In a helmet's chin-strap buckle, this piece locks a toothed steel tongue against a 2 kN pull and frees it when a gloved hand lifts its end by 16°. It turns on a 4 mm pin, 9 mm above the floor of a steel channel 22 mm wide inside; measured from the pin toward the strap's pull (x) and from the floor (z), a 3 mm stop pin lies at (9.5, 9.9) mm. The tongue is 16 mm wide and 2.6 mm thick and lies on the floor; its teeth are 10 mm wide and 1.4 mm high, and the one to be held has its steep face at x = -11, leaning back 12°. A coil spring 8 mm across and 9.4 mm long sits round the pin, and a tape 10 mm wide and 1.5 mm thick is sewn on as a pull tab; 40,000 are needed a year, for use in rain and sweat.

One tooth carries everything: 2,000 N on 10 x 1.2 mm, the tooth's height less the pawl's rounded tip, is 167 MPa. That is too much for a moulded plastic, but below the yield of die-casting zinc, which also gives pawl, collars and slots in one shot. The casting is painted, and the pin's hole is drilled to 4.2 mm.

The pawl's steep face leans 13°, close to the tooth's 12°. The pull passes below the pin, so it draws the pawl deeper in. Lifted by 16°, the pawl's tip stands about 1.7 mm above the teeth, and a heel then meets the stop pin.

Two collars round the pin reach down to 0.2 mm above the tongue and hold it flat. The 11 mm between them clears the teeth and houses the spring. At 21.5 mm wide, the collars also centre the lever in the channel. The arm is 35 mm long to keep the release force low, and a slot of 11 x 2.4 mm near its end takes the tape.

The part in FreeCAD (millimetres):

```python
"""Buckle lever."""

import math
import FreeCAD as App
import Part
from FreeCAD import Vector

PULL_W = 10
PINS = [(0, 9, 4), (9.5, 9.9, 3)]  # x, z and diameter of the lever's pin and of its stop
PIN_H, PIN_D = PINS[0][1:]
TONGUE_W = 16
TONGUE_T = 2.6
PAWL = -11
BACKLASH = 0.5
LEVER_L, LEVER_W, LEVER_LIFT, COLLAR_R, SPRING_ROOM = 35, 21.5, 16, PIN_H - TONGUE_T - 0.2, 11  # its collars hold the tongue down
PULL_AT = (1.5 - LEVER_L, 11.2)
LEVER = [(0, 12, 0.3), (-17, 12, 8), (-LEVER_L, 12.4, 0.8), (-LEVER_L, 10.2, 0.8), (-17, 9.2, 8), (PAWL + BACKLASH - 1.5, 9.2, 1), (PAWL + BACKLASH + 0.1, 2.34, 0.3), (PAWL + 2.5, 4, 2), (0, 4, 0.3)]
BRIDGE = [(-12, 0, 0.3), (-9.2, 2.9, 0.3), (-6.4, 5.3, 0.5), (-6.4, 6.6, 0.3), (-12, 9.6, 0.3)]  # what is left between the collars: the pawl's back and the spring's seat


def outline(corners, grow=0.0):
    """A wire through corners (x, y, radius), moved outward by grow."""
    points = [Vector(c[0], c[1], 0) for c in corners]
    sides = list(zip(points, points[1:] + points[:1]))
    hand = math.copysign(1, sum(a.cross(b).z for a, b in sides))
    out = [(b - a).normalize().cross(Vector(0, 0, hand)) for a, b in sides]
    arcs = []
    for p, c, m, n in zip(points, corners, out[-1:] + out, out):
        convex = math.copysign(1, m.cross(n).z * hand)
        r = max(c[2] + convex * grow, min(c[2], 0.5))
        centre = p + (m + n) * ((grow - convex * r) / (1 + m.dot(n)))
        arcs.append([centre + way * (convex * r) for way in (m, (m + n).normalize(), n)])
    edges = []
    for a, b in zip(arcs, arcs[1:] + arcs[:1]):
        edges += [Part.Arc(*a).toShape(), Part.LineSegment(a[2], b[0]).toShape()]
    return Part.Wire(edges)


def tapered(corners, plane, *levels):
    """The outline drawn from its plane through levels of (distance, grow)."""
    wires = []
    for far, grow in levels:
        wire = outline(corners, grow)
        wire.Placement = plane * App.Placement(Vector(0, 0, far), App.Rotation())
        wires.append(wire)
    return Part.makeLoft(wires, True, True)


def rectangle(length, width, x=0.0, r=1):
    """The corners of a rectangle centred on (x, 0)."""
    return [(x + a * length / 2, b * width / 2, r) for a, b in ((-1, -1), (1, -1), (1, 1), (-1, 1))]


def between_collars():
    yz = App.Placement(Vector(0, 0, 0), App.Rotation(Vector(1, 1, 1), 120))
    return tapered(rectangle(60, SPRING_ROOM, r=0.5), yz, (-9.4, -0.3), (40, 1.4))


def pull_slot():
    upward = App.Placement(Vector(0, 0, 0), App.Rotation(Vector(1, 0, 0), -90))
    return tapered(rectangle(2.4, PULL_W + 1, PULL_AT[0] + 2.7, 0.6), upward, (8, -0.1), (40, 1))


def lever_body():
    """Its pin's axis is z; x runs along the tongue and y away from it. Pull on the tongue draws the pawl deeper in."""
    x, z, d = PINS[1]
    heel = math.atan2(z - PIN_H, x) + math.asin(d / 2 / math.hypot(x, z - PIN_H)) + math.radians(LEVER_LIFT)
    pin = Vector(0, PIN_H, 0)
    heel_plane = App.Placement(pin, App.Rotation(Vector(0, 0, 1), math.degrees(heel)))
    drafted = (-TONGUE_W / 2, -0.14), (0, 0), (TONGUE_W / 2, -0.14)
    xy = App.Placement()
    r = COLLAR_R + 0.1
    collar = Part.makeCone(r, r - LEVER_W / 2 * math.tan(math.radians(0.9)), LEVER_W / 2, pin, Vector(0, 0, -1))
    collars = collar.fuse(collar.rotated(pin, Vector(1, 0, 0), 180))
    return (
        tapered(LEVER, xy, *drafted)
        .fuse(collars)
        .fuse(tapered([(0, 0, 0.3), (x + 1.5, 0, 0.6), (x + 1.5, 2.2, 0.6), (0, 3.6, 0.3)], heel_plane, *drafted))
        .cut(between_collars().cut(tapered(BRIDGE, xy, (-20, 0), (20, 0))))
        .cut(pull_slot())
    )


pin_hole = Part.makeCylinder(PIN_D / 2 + 0.1, LEVER_W, Vector(0, PIN_H, -LEVER_W / 2))

result = lever_body().cut(pin_hole).removeSplitter()
Part.show(result)
```
